An RF generator is cooled by a flat aluminium plate, 442 mm wide, 395.5 mm deep and 20 mm thick. This part carries the water through it. Positions are from the middle of the plate's front edge.

- Water: 8 L/min at up to 35 °C and 6 bar, treated for copper and stainless steel; it must not touch aluminium.
- Both ends enter stainless sockets, 12.1 mm in bore and 10 mm deep, directly in front of the plate at 147.5 mm left and right, centred 6.5 mm above its underside.
- The plate is grooved from below to take this part.
- The two hottest units stand on the plate. Each covers 96 mm across by 140 mm deep, centred 192.5 mm back, one on the middle line and one 118 mm to its left. Both need even cooling.
- No joint is allowed behind the front edge.
- The bender needs a centre-line radius of at least twice the diameter.
- 400 a year.

With no joint allowed inside, the whole path is one length of drawn copper tube, 12 x 1 mm, bent on a CNC bender. Its 10 mm bore carries 8 L/min at 1.7 m/s.

An even number of passes brings both ends to the front. Four passes would lie 98 mm apart and touch the middle unit only at its outer edges. Eight would need a 21 mm bend radius, under twice the diameter. Six passes lie 295 / 5 = 59 mm apart, which puts two straights under each hot unit.

All five hairpins have the same 29.5 mm radius, about 2.5 diameters, so one bending tool does them all. The outer straights run 10 mm past the plate's edge to fill their sockets, with 0.05 mm a side for silver braze. At 6 bar the wall sees 0.6 × 5 / 1 = 3 MPa.

The part in CadQuery (millimetres):

```python
"""Water tube.

The origin lies on the plate's middle line, 40.5 mm behind its front edge and 48 mm below its underside; y runs to the back, z up.
"""

import cadquery as cq

STEP = 42
T = 1.5
PLATE_Z = 58
PLATE_T = 20
BOTTOM = PLATE_Z - PLATE_T / 2
WATER_X = 147.5
TUBE_SEAT = (12.1, 10)
TUBE_D = 12
TUBE_WALL = 1
PASSES = 6
TURN_Y = (12, 305)
TUBE_END = T - STEP - TUBE_SEAT[1]
TUBE_R, TUBE_Z = WATER_X / (PASSES - 1), BOTTOM + 6.5
HAIRPINS = [(TUBE_R * (2 * k + 1) - WATER_X, TURN_Y[1 - k % 2], (-1) ** k) for k in range(PASSES - 1)]  # middle, way of the bulge


def serpentine():
    """The tube's middle line."""
    line = cq.Workplane("XY", origin=(0, 0, TUBE_Z)).moveTo(-WATER_X, TUBE_END)
    for x, y, s in HAIRPINS:
        line = line.lineTo(x - TUBE_R, y).threePointArc((x, y + s * TUBE_R), (x + TUBE_R, y))
    return line.lineTo(WATER_X, TUBE_END).wire().val()


result = (
    cq.Workplane("XZ", origin=(-WATER_X, TUBE_END, TUBE_Z))
    .circle(TUBE_D / 2)
    .circle(TUBE_D / 2 - TUBE_WALL)
    .sweep(serpentine())
)
```
